- One of two side walls that carry a 40 kg cable reel.
- Datum: drum axis; x forward, z up, in mm.
- Cross members end on its inner face. M6: (275, -113), (215, -113), (-155, -113), (-215, -113), (200, 126), (120, 126). M5: (228, 152.5), (-215, 152.5), (60, -182), (-72, -182), (272, 114). Battery, M5: (-188, -65), (-188, 35).
- Bearing housings: drum, three M5 on radius 29; guide screw at (185.5, 74), three M4 on radius 16. Its bearing must be backed from outside during pressing.
- Drum: 300 mm; a cable clamp and a 64 x 36 junction box turn with it, 60 to 130 mm from the axis, and need hand access.
- Hand crank: 28 mm hub for the drum shaft's end, 125 mm arm, 22 x 80 grip. Stow it here.
- Cable guide: it travels across the reel. At the end of its travel, its rollers and screw heads reach up to 6 mm past this wall's inner face, ahead of x = 255 and from z = -5 to 56.
- Load: up to 700 N at the drum bearing. Splashes, street use. 150 a year.

Everything bolts to this wall and the main loads lie in its plane, so a flat plate is enough. It is cut by laser from 5 mm 6061, then countersunk and tapped, and powder-coated red. An M6 countersink goes 3.4 mm deep, which 5 mm still holds. The screws for most cross members and both bearing housings are sunk, so the outside stays nearly flush.

The plate is 520 mm long and 356 mm high. Its belly drops between the front and rear members to reach the two low ones. Its front edge is cut back by 38 mm to let the cable guide's rollers past.

A window of 85 x 120 mm behind the drum axis gives access to clamp and junction box when the drum is turned to it. Four M4 threads round it take a cover. A 30 mm hole lets the crank's hub onto the shaft.

The crank is stowed below the drum's axis, on an M6 thread, with its grip through a 23 mm hole. That hole is 177 mm from the axis, so the grip clears the drum by 16 mm. A 14 mm hole behind the guide screw admits a sleeve for pressing. Two more small windows lie near the front.

The part in build123d (millimetres):

```python
"""Open side plate. x runs forward from its front edge and y up from the ground, so the drum's axis is at (-290, 240); the outer face is on z = 0."""

import math
from build123d import *

CLEAR = {2: 2.4, 2.5: 2.9, 3: 3.4, 4: 4.5, 5: 5.5, 6: 6.6}  # ISO 273 clearance holes
SUNK = 2.24  # ISO 10642 head over thread
REEL_L = 520
REEL_TOP = 402
REEL_T = 5
PROFILE = 30
PROFILE_Z = 127
PROFILE_X = (-15, -75, -445, -505)
PROFILE_UNDER = PROFILE_Z - PROFILE / 2
REEL_PLATE = [(0, PROFILE_UNDER, 3), (0, 157, 2), (-11, 163, 3), (-11, 169, 3), (0, 174, 2), (0, 229, 6), (-38, 231, 8), (-38, 321, 8), (-5, 323, 6), (-5, 353, 4), (-52, REEL_TOP, 4),
              (-REEL_L, REEL_TOP, 6), (-REEL_L, PROFILE_UNDER, 3), (-405, PROFILE_UNDER, 4), (-372, 46, 5), (-99, 46, 5), (-34, PROFILE_UNDER, 4)]
BAR = 16
TOP_BARS = (-62, -505)
TRAY_BARS = (-230, -362)
SHEET_T = 1.5
TOP_BAR_Z = REEL_TOP - SHEET_T - BAR / 2
TRAY_BAR_Z = 58
TIE_ROD_AT = (-18, 354)
DRUM_X = -290
DRUM_Z = 240
DRUM_HOUSING_R = 29
HATCH = (-425, -340, 190, 310)
HATCH_LAP = 11
CRANK_AT = (-295, 110)
CRANK_L = 125
CRANK_HUB = (28, 22)
CRANK_GRIP = (22, 80)
WIND_X = -104.5
WIND_Z = 314
WIND_HOUSING_R = 16
GUIDES_AT = [(-90, 366), (-170, 366)]
BATTERY_SCREWS = [(-478, 175), (-478, 275)]
X, Y, Z = Vector(1, 0, 0), Vector(0, 1, 0), Vector(0, 0, 1)
ADD = Mode.ADD
CUT = Mode.SUBTRACT
BELOW = (Align.CENTER, Align.CENTER, Align.MAX)
SIDES = (-1, 1)


def polar(r, degrees, about=(0, 0)):
    return about[0] + r * math.cos(math.radians(degrees)), about[1] + r * math.sin(math.radians(degrees))


def circle_of(count, r, first=0, about=(0, 0)):
    return [polar(r, first + 360 * k / count, about) for k in range(count)]


def facing(at, way, across=None):
    """The place at a point whose z runs along way and whose x runs along across."""
    way = Vector(way)
    return Plane(Vector(at), across or (X if abs(way.X) < 0.999 else Y), way).location


def path(corners, closed=True):
    """Lines through the corners, rounded where a corner has a radius."""
    points, edges, ends = [Vector(c[0], c[1]) for c in corners], [], []
    for k, corner in enumerate(corners):
        here = points[k]
        if len(corner) < 3 or not corner[2]:
            ends.append((here, None, here))
            continue
        back, ahead = (points[k - 1] - here).normalized(), (points[(k + 1) % len(points)] - here).normalized()
        half = math.acos(back.dot(ahead)) / 2
        leg = corner[2] / math.tan(half)
        ends.append((here + back * leg, here + (back + ahead).normalized() * (corner[2] / math.sin(half) - corner[2]), here + ahead * leg))
    for k, (start, middle, end) in enumerate(ends):
        if middle is not None:
            edges.append(Edge.make_three_point_arc(start, middle, end))
        onward = ends[(k + 1) % len(ends)][0]
        if (closed or k + 1 < len(ends)) and (onward - end).length > 1e-6:
            edges.append(Edge.make_line(end, onward))
    return Wire(edges)


def face_up(wire):
    face = Face(wire)
    return face if face.normal_at().Z > 0 else -face


def outline(corners):
    return face_up(path(corners))


def rect(u0, u1, v0, v1, r=0):
    return outline([(u0, v0, r), (u1, v0, r), (u1, v1, r), (u0, v1, r)])


def prism(sketch, axis, start, end, mode=ADD):
    """Extrudes a plan (x, y) along Z, a side view (x, z) along Y or a front view (y, z) along X."""
    plane = Plane.YZ.offset(start) if axis is X else Plane.XZ.offset(-start) if axis is Y else Plane.XY.offset(start)
    faces = [plane * f for s in (sketch if isinstance(sketch, list) else [sketch]) for f in s.faces()]
    extrude(faces, abs(end - start), dir=axis * math.copysign(1, end - start), mode=mode)


def on(axis, level, points):
    """Points of a view, at that level of its axis."""
    return [(level, u, v) if axis is X else (u, level, v) if axis is Y else (u, v, level) for u, v in points]


def holes(points, way, d, depth, sink=0):
    """Holes that open toward way; sink is the width of a 90 degree countersink or lead-in."""
    with Locations(*[facing(p, way) for p in points]):
        Cylinder(d / 2, depth, align=BELOW, mode=CUT)
        if sink:
            Cone(d / 2, sink / 2, (sink - d) / 2, align=BELOW, mode=CUT)


def sunk_holes(points, way, thread, depth):
    holes(points, way, CLEAR[thread], depth, SUNK * thread)


RAILS_AT, BARS_AT = [(x, PROFILE_Z) for x in PROFILE_X], [(x, TOP_BAR_Z) for x in TOP_BARS] + [(x, TRAY_BAR_Z) for x in TRAY_BARS]
PLATE_SUNK = {6: RAILS_AT + GUIDES_AT, 5: [*BARS_AT, *circle_of(3, DRUM_HOUSING_R, 90, (DRUM_X, DRUM_Z))], 4: circle_of(3, WIND_HOUSING_R, 270, (WIND_X, WIND_Z))}


def reel_plate(outside):
    """What both plates share; outside is 1 or -1, the way along z to the outer face."""
    face = max(outside, 0) * REEL_T
    prism(outline(REEL_PLATE), Z, 0, REEL_T)
    for thread, points in PLATE_SUNK.items():
        sunk_holes(on(Z, face, points), Z * outside, thread, REEL_T)
    holes(on(Z, face, [TIE_ROD_AT]), Z * outside, CLEAR[5], REEL_T)
    holes(on(Z, face, [(WIND_X, WIND_Z)]), Z * outside, 14, REEL_T)  # a sleeve backs the bearing's inner ring through it while the wind screw is pressed in


HATCH_SCREWS = [(x + a * HATCH_LAP / 2, z + b * HATCH_LAP / 2) for x, a in zip(HATCH[:2], SIDES) for z, b in zip(HATCH[2:], SIDES)]

with BuildPart() as plate:
    reel_plate(-1)
    sunk_holes(on(Z, 0, BATTERY_SCREWS), -Z, 5, REEL_T)
    prism([rect(-80, -56, 318, 362, 6), rect(-84, -76, 152, 192, 3)], Z, 0, REEL_T, CUT)
    prism(rect(*HATCH, 8), Z, 0, REEL_T, CUT)
    for d, points in ((CRANK_HUB[0] + 2, [(DRUM_X, DRUM_Z)]), (CRANK_GRIP[0] + 1, [(CRANK_AT[0] + CRANK_L, CRANK_AT[1])]), (6, [CRANK_AT]), (4, HATCH_SCREWS)):
        holes(on(Z, REEL_T, points), Z, d, REEL_T)

result = plate.part
```
